The gantry beam spans two uprights and carries the rail on which a mill's carriage slides.

Datum: the beam's centre. The uprights are 6 thick with inner faces at ±168, and can be slotted and glued. The steel rail lies along the front at mid-height, 15 wide and 10 high, from -163 to +157, with M3 screws at 40 pitch from -153 to +127. The heads of the uprights leave 29 above and below the centre. Motor screws come through the upright at +168, 23.6 above and below the centre, partly in line with the beam; their 9 mm washers, nuts and ends stand 5 inward.

The carriage wraps round the beam, so front and back must stay smooth between the uprights, but for the rail and its screws' 9 mm washers, nuts and ends. These stand 4.5 out at the back, where the carriage has an opening 11 high for them at mid-height. Loads: 20 N fore and aft; in a stall, 330 N pushing the uprights apart, shared with a second tie. The 50 machines a year need one each and must be cheap.

With a steel rail bolted along it, the beam need not be stiff fore and aft by itself. The rail alone bends 20 x 336³/(48 x 205,000 x 1,250) = 0.06 mm at mid-span. So a single plate of laser-cut 6 mm MDF is enough, and it lets the carriage close round it tightly. Twist remains the weak side of a single plate.

It is 336 mm long between the uprights and 51 mm high, which stays inside the heads. Three tabs at each end, 6.25 mm high and 12.7 mm apart, pass through the uprights and fix the beam's height and squareness. They are straight, so they must be glued in, or a stall draws them out of their slots. The direct pull of a stall puts at most 330/(3 x 6.25 x 6) = 2.9 MPa in them; bending adds to it.

The four corners are notched by 10 x 8 mm. The edge there drops to 17.5 mm from the centre, while the motor washers begin at 19.1 mm. The motor stands at one end only; the notches at the other do no harm.

Eight holes of 3.2 mm hold the rail to its line.

CAD program (build123d, mm):

```python
"""Beam, laid flat: x runs along it and y up from its centre; z = 0 is the rear face, and the rail goes on the face at z = T."""

from build123d import *

T = 6                       # MDF; set it to the measured sheet before cutting
PLAY = 0.1                  # each finger has this much room on either side in its notch
RAIL_BOLT_HOLE = 3.2        # drilled in one jig; the row of screws holds a rail within 0.35 of its line
BASE = 304
HALF = BASE / 2
RAIL_PITCH = 40
RAIL_HOLES = 8
BLOCK_H = 16
X_FIRST_HOLE = -153
GANTRY_IN = HALF + BLOCK_H
GANTRY_OUT = GANTRY_IN + T
BEAM_H = 51
BEAM_NOTCH = (10, 8)        # clears the motor nuts
TAB, BEAM_TABS = 6.35, 3
X_RAIL_STATIONS = [X_FIRST_HOLE + k * RAIL_PITCH for k in range(RAIL_HOLES)]

with BuildPart() as beam:
    with BuildSketch():
        Rectangle(2 * GANTRY_IN, BEAM_H)
        with GridLocations(2 * GANTRY_IN - BEAM_NOTCH[0], BEAM_H - BEAM_NOTCH[1], 2, 2):
            Rectangle(*BEAM_NOTCH, mode=Mode.SUBTRACT)
        with GridLocations(0, 2 * TAB, 1, BEAM_TABS):
            Rectangle(2 * GANTRY_OUT, TAB - PLAY)
        with Locations([(s, 0) for s in X_RAIL_STATIONS]):
            Circle(RAIL_BOLT_HOLE / 2, mode=Mode.SUBTRACT)
    extrude(amount=T)

result = beam.part
```
